A motorcycle-style rider sits on a toy quadcopter with his knees bent and his boots on its flanks. This is his left leg; 60,000 a year.

Take x to the left from the centreline, y aft from the front rotors, z up from the top of the front guard rings. The hip is a flat on the body at x 7.4, y 56.5, z 20.5, with an oblong socket 5.0 × 2.6 mm at the face, long side along y, 1 mm deep and narrowing inward. For the pose, the knee centre is at (13, 40, 18) and the ankle at (17, 51, 9.6). The boot rests by the canopy, whose flank is a hollow of 22 mm radius about a line at x 31.6, z 22, running along y.

The leg is put on from the side with solvent cement, on faces left bare of its metallised finish, and does not move afterwards. It must survive crashes and add little mass.

Hip, knee and ankle define a plane, and I lay thigh, shin and boot all in it. A bent leg then parts along its own middle and can be injection moulded in ABS.

The thigh is 17.4 mm from hip to knee and up to 8.5 × 6 mm thick, which would sink and cool slowly if solid. I core it from the inner side with a pocket of about 13.5 × 2.5 mm that reaches the middle plane, where it is hidden against the machine. The pocket runs from the knee to 13.5 mm from it; if it stopped at 9.8 mm, the hip end would keep nearly its full 8.5 × 6 mm and sink. The shin and the boot, up to 5 and 5.6 mm thick, would sink too, so they have pockets of their own, 2 mm wide and down to the middle plane. That leaves 2.5 to 3 mm behind the outer face. The hip behind the key stays about 5 mm thick, so the gate belongs there.

At the hip the thigh is cut flat to meet the body, and a tapered oblong key 1 mm high sets position and angle together. Its flanks slope 40°, because the tool draws 37° off the key's axis: at 35° the upper flank would overhang by 1 to 2°. The key fits closely at the socket's mouth. Where the leg would run into the canopy, it is cut to the canopy's surface with 0.3 mm to spare, so the boot lies close. A gap of 0.1 mm would be less than the mouldings between canopy and hip can vary together, and the boot could force the hip joint open. Raised bands form a knee guard and a boot top.

The model, in CadQuery:

```python
"""Rider left leg."""

import math

import cadquery as cq

FRONT_X, REAR_X = 39.5, 41.5
HINGE_Y = 78
HINGE_Z = -4.5
DECK_Z = HINGE_Z
SWEEP_R = 34
LEDGE_Z = 11.5
TAIL_Y = HINGE_Y + 0.2
HOOD = [(-3, DECK_Z), (-2.7, -0.5), (-1.1, 6), (9.8, 18.2)]
HORNS = [(13.6, 18.7), (16.6, 21.4), (19.6, 21.2)]
TAIL = [(25, LEDGE_Z), (66, LEDGE_Z), (67.3, 18.6), (69.5, 21.2), (74, 21), (TAIL_Y, 0.6), (TAIL_Y + 0.03, DECK_Z)]
FLANK_X, FLANK_Z, FLANK_R, STEP_X = 31.6, 22, 22, 23.4
CANOPY_FRONT_R, CANOPY_FRONT_LEAN, CANOPY_REAR_LEAN, CANOPY_EDGE_R = 33.3, 3.8, 3, 0.9
PAD_X = 7.4
HIP = (56.5, 20.5)
KEY_L = 5.26
KEY_W = 2.86
LEG_JOINTS = {"hip": (8, 56.5, 20.4), "knee": (13, 40, 18), "ankle": (17, 51, 9.6)}
THIGH = [(-3.2, -3.2, 3.2, -2.7, 2.7), (4, -3.5, 3.6, -2.9, 2.9), (12, -4.1, 4.4, -3, 3), (21.5, -4.1, 4.4, -3, 3)]
SHIN = [(-1, -2.6, 2.6, -2.2, 2.2), (5, -2.9, 3.2, -2.5, 2.5), (11, -2.5, 2.6, -2.15, 2.15), (15.5, -2.3, 2.3, -2, 2)]
KNEE_GUARD, BOOT_TOP = [(0.6, -3.7, 3.7, -3.1, 3.1), (3.6, -3.8, 3.9, -3.2, 3.2)], [(9.4, -3, 3.1, -2.55, 2.55), (11.8, -2.85, 2.9, -2.45, 2.45)]
BOOT, BOOT_ANGLE = [(-3.4, -2.9, 2.9, -2.6, 2.6), (2, -3.2, 3.2, -2.8, 2.8), (8.4, -2.4, 2.4, -2.3, 2.3)], 242


def tan(degrees):
    return math.tan(math.radians(degrees))


def polar(r, degrees):
    return r * math.cos(math.radians(degrees)), r * math.sin(math.radians(degrees))


def both_sides(half):
    return [*half, *((-x, y) for x, y in reversed(half))]


def rectangle(x, y, w, l):
    return [(x - w / 2, y - l / 2), (x + w / 2, y - l / 2), (x + w / 2, y + l / 2), (x - w / 2, y + l / 2)]


def inset(points, by):
    """The polygon with every side moved inward."""
    area = sum(a[0] * b[1] - a[1] * b[0] for a, b in zip(points, points[1:] + points[:1]))
    moved = []
    for before, here, after in zip(points[-1:] + points[:-1], points, points[1:] + points[:1]):
        u = (cq.Vector(here) - cq.Vector(before)).normalized()
        v = (cq.Vector(after) - cq.Vector(here)).normalized()
        step = cq.Vector(-u.y - v.y, u.x + v.x) * (math.copysign(1, area) * by / (1 + u.dot(v)))
        moved.append((here[0] + step.x, here[1] + step.y))
    return moved


def outline(points, level, plane, corner=0):
    wire = cq.Wire.makePolygon([cq.Vector(u, v, level) for u, v in points], close=True)
    if corner:
        wire = wire.fillet2D(corner, wire.Vertices())
    return wire.moved(cq.Location(plane))


def tapered(points, z0, z1, draft, corner=0, plane=cq.Plane.XY()):
    """A prism that has the outline at z0 and narrows toward z1 by the draft."""
    lean = abs(z1 - z0) * tan(draft)
    return cq.Solid.makeLoft([outline(points, z0, plane, corner), outline(inset(points, lean), z1, plane, corner)], True)


def section(x, y0, y1, z0, z1):
    """The full oval across X at x."""
    y, half, mid, edges, power = (y0 + y1) / 2, (y1 - y0) / 2, (z0 + z1) / 2, [], 2.2
    for high in (z1 - mid, z0 - mid):
        lean = min(tan(2) * abs(high), 0.6 * half)
        turns = [k * math.pi / 100 for k in range(101)]
        rise = [abs(math.sin(t)) ** (2 / power) if 0 < k < 100 else 0 for k, t in enumerate(turns)]
        fine = [
            cq.Vector(x, y + (half - lean * r) * math.copysign(abs(math.cos(t)) ** (2 / power), math.cos(t)), mid + high * r)
            for t, r in zip(turns, rise)
        ]
        run = [0]
        for a, b in zip(fine, fine[1:]):
            run.append(run[-1] + (b - a).Length)
        points = [fine[0]]
        for k in range(1, 8):
            s = run[-1] * k / 8
            i = sum(r <= s for r in run) - 1
            points.append(fine[i] + (fine[i + 1] - fine[i]) * ((s - run[i]) / (run[i + 1] - run[i])))
        points.append(fine[-1])
        ways = [cq.Vector(0, -lean, way * high).normalized() * (run[-1] / 8) for way in (1, -1)]
        edges.append(cq.Edge.makeSpline(points, tangents=ways, parameters=list(range(9)), scale=False))
    return cq.Wire.assembleEdges(edges)


def domed(rows, start, end, count=22):
    """Rows (x, y0, y1, z0, z1) with both ends domed, at even steps on curves that never overshoot."""
    for way, depth in ((1, start), (-1, end)):
        (x, y0, y1, z0, z1), *rest = rows[::way]
        y, z = (y0 + y1) / 2, (z0 + z1) / 2
        dome = [(x + way * depth * (1 - math.sqrt(1 - f * f)), y + (y0 - y) * f, y + (y1 - y) * f, z + (z0 - z) * f, z + (z1 - z) * f) for f in (0.15, 0.3, 0.5, 0.7, 0.85, 0.95, 1)]
        rows = (dome + rest)[::way]
    steps = [math.hypot(b[0] - a[0], max(abs(v - u) for u, v in zip(a[1:], b[1:]))) for a, b in zip(rows, rows[1:])]
    rates = [[(v - u) / h for u, v in zip(a, b)] for a, b, h in zip(rows, rows[1:], steps)]
    slopes = [rates[0], *([2 * p * q / (p + q) if p * q > 0 else 0 for p, q in zip(a, b)] for a, b in zip(rates, rates[1:])), rates[-1]]
    out = []
    for i in range(count):
        s, k = i * sum(steps) / (count - 1), 0
        while k < len(steps) - 1 and s > steps[k]:
            s, k = s - steps[k], k + 1
        t, h = s / steps[k], steps[k]
        out.append([(1 + 2 * t) * (1 - t) ** 2 * a + t * (1 - t) ** 2 * h * p + t * t * (3 - 2 * t) * b + t * t * (t - 1) * h * q for a, b, p, q in zip(rows[k], rows[k + 1], slopes[k], slopes[k + 1])])
    return out


def sculpted(rows, start, end, at=cq.Plane.XY()):
    return cq.Solid.makeLoft([section(*row).moved(cq.Location(at)) for row in domed(rows, start, end)])


def canopy_body(side):
    """The canopy as a solid."""
    plan = [(3.6, -3.2), (7, -1.6), (STEP_X, 10), (STEP_X, 90)]
    body = (
        cq.Workplane("YZ", origin=(-30, 0, 0))
        .polyline(side)
        .close()
        .extrude(60)
        .intersect(cq.Workplane(obj=tapered(both_sides(plan), DECK_Z - 3, 25, 1.5)))
    )
    tools = [cq.Workplane("XZ", origin=(FLANK_X, -10, FLANK_Z)).circle(FLANK_R).extrude(-100)]
    for at, r, lean in (((FRONT_X, 0), CANOPY_FRONT_R, CANOPY_FRONT_LEAN), ((REAR_X, HINGE_Y), SWEEP_R, CANOPY_REAR_LEAN)):
        low, high = r - 4 * tan(lean), 25 - (DECK_Z - 4)
        cone = cq.Solid.makeCone(low, low + high * tan(lean), high, cq.Vector(*at, DECK_Z - 4), cq.Vector(0, 0, 1))
        tools.append(cq.Workplane(obj=cone))
    tools.append(cq.Workplane("XZ", origin=(0, 85, 0)).polyline([(3.8, 22.6), (11, 13.4), (14, 24)]).close().extrude(25))
    for tool in tools:
        body = body.cut(tool).cut(tool.mirror("YZ"))
    return body


def canopy_skin():
    return (
        canopy_body(HOOD + HORNS + TAIL)
        .edges()
        .filter(lambda e: e.Center().z > DECK_Z + 0.1)
        .fillet(CANOPY_EDGE_R)
    )


def pip(y, z):
    """A shallow oblong key that locates a limb on the body and sets its angle."""
    return tapered(rectangle(y, z, KEY_L, KEY_W), PAD_X + 0.2, PAD_X - 1, 40, corner=0.35, plane=cq.Plane.YZ())  # the tool draws 37 degrees off the key's axis


def beyond_pad():
    return cq.Solid.makeBox(30, 80, 60, cq.Vector(PAD_X, 0, -10))


_hip, _knee, _ankle = map(cq.Vector, LEG_JOINTS.values())
LEG_AT = cq.Plane(_knee, _hip - _knee, (_ankle - _knee).cross(_hip - _knee))


def make_rider_left_leg():
    """Thigh, shin and boot lie in one plane; the origin is the knee, x runs to the hip, and z square to that plane, away from the machine."""
    ankle, into_leg = LEG_AT.toLocalCoords(_ankle), cq.Location(LEG_AT).inverse
    along_shin = cq.Plane((0, 0, 0), ankle, (0, 0, 1))
    along_boot = cq.Plane(ankle + cq.Vector(1, -0.4), (*polar(1, BOOT_ANGLE), 0), (0, 0, 1))
    leg = (
        cq.Workplane(obj=sculpted(THIGH, 3, 4.2))
        .intersect(cq.Workplane(obj=beyond_pad().moved(into_leg)))
        .union(pip(*HIP).moved(into_leg))
        .union(sculpted(SHIN, 2.2, 2, along_shin))
        .union(sculpted(KNEE_GUARD, 0.7, 0.7))
        .union(sculpted(BOOT_TOP, 0.7, 0.7, along_shin))
        .union(sculpted(BOOT, 2.6, 2.6, along_boot))
    )
    canopy = canopy_skin().translate((0.22, 0.22, 0.23))  # leaves 0.3 mm square to the canopy's flank and to its recess for the rear ring
    leg = leg.cut(cq.Workplane(obj=canopy.val().moved(into_leg)))
    # thigh, shin and boot are cored out from the inner side
    return (
        leg.cut(tapered(rectangle(6.75, 0, 13.5, 2.6), -4, 0, 3, corner=1))
        .cut(tapered(rectangle(8, 0, 7, 2.2), -4, 0, 3, corner=0.7, plane=along_shin))
        .cut(tapered(rectangle(2.5, 0, 7.4, 2.2), -4, 0, 3, corner=0.7, plane=along_boot))
    )


result = make_rider_left_leg()
```
